- The upright gripping face at the tip of a toy gripper's finger. Soft foam, 3 mm thick and self-adhesive, covers its inner side.
- Datum: the middle of the finger's thickness. The finger is a level 3 mm sheet, with a straight inner edge 31 mm long and a tab in its middle, 12 mm long and standing out 2.9 mm.
- At the gripper's lowest place the datum is 43 mm above the table. Measured there, without the joints' play, the plate must come within 10 mm of the table and not touch it.
- It holds blocks about 25 mm wide, of up to 50 g, anywhere on its face.
- Grip: up to 2 N.
- Glued on by hand, indoors.
- 40,000 a year.

Reaching the table decides the height. From 43 mm up, the plate hangs 37 mm below the finger and ends 6 mm above the table. Another 15 mm above the finger makes 52 mm in all, so the joint isn't at the plate's edge. The 32 mm length just covers the finger's straight edge.

It is routed from 3 mm plywood. The finger's tab enters a slot of 12.2 × 3.2 mm, with room for glue, and stops 0.1 mm below the inner face, so the foam sticks to a flat surface. Reliefs in the slot's corners let the square tab go fully home. This is the plate's only slot, as nothing but the tab goes into it: a second, even of 3.2 × 11 mm, would be routed 40,000 times a year for no use.

The worst grip is at the lower edge: 2 N × 37 mm = 74 N·mm at the tab's slot. About 20 mm of wood remains beside it, which gives 2.5 N/mm². The outer corners are rounded by 1 mm.

CAD program (CadQuery, mm):

```python
"""Pad plate. The origin is the middle of its back, 11 mm below the middle of the finger's thickness; y points up and z toward the foam."""

import math

import cadquery as cq

PLY = 3  # routed, as the shop has no die for plywood
GLUE_LINE = 0.1
SLOT = PLY + 2 * GLUE_LINE  # takes sheet of 3.0 to 3.2
CORNER_R = 1
RELIEF_R, RELIEF_OFFSET = 0.8, 0.7  # the router's relief in each inside corner
FINGER_TAB_L = 12
PAD_W = 32
PAD_H = 52
PAD_ABOVE = 15

slot_l = FINGER_TAB_L + 2 * GLUE_LINE
relief_inset = math.sqrt(2) * RELIEF_OFFSET  # both ends together, along x and along y

plate = (
    cq.Workplane("XY")
    .box(PAD_W, PAD_H, PLY, centered=(True, True, False))
    .edges("|Z")
    .fillet(CORNER_R)
    .faces(">Z")
    .workplane(origin=(0, PAD_H / 2 - PAD_ABOVE, 0))
    .rect(slot_l, SLOT)
    .cutThruAll()
    .rarray(slot_l - relief_inset, SLOT - relief_inset, 2, 2)
    .hole(2 * RELIEF_R)
)

result = plate
```
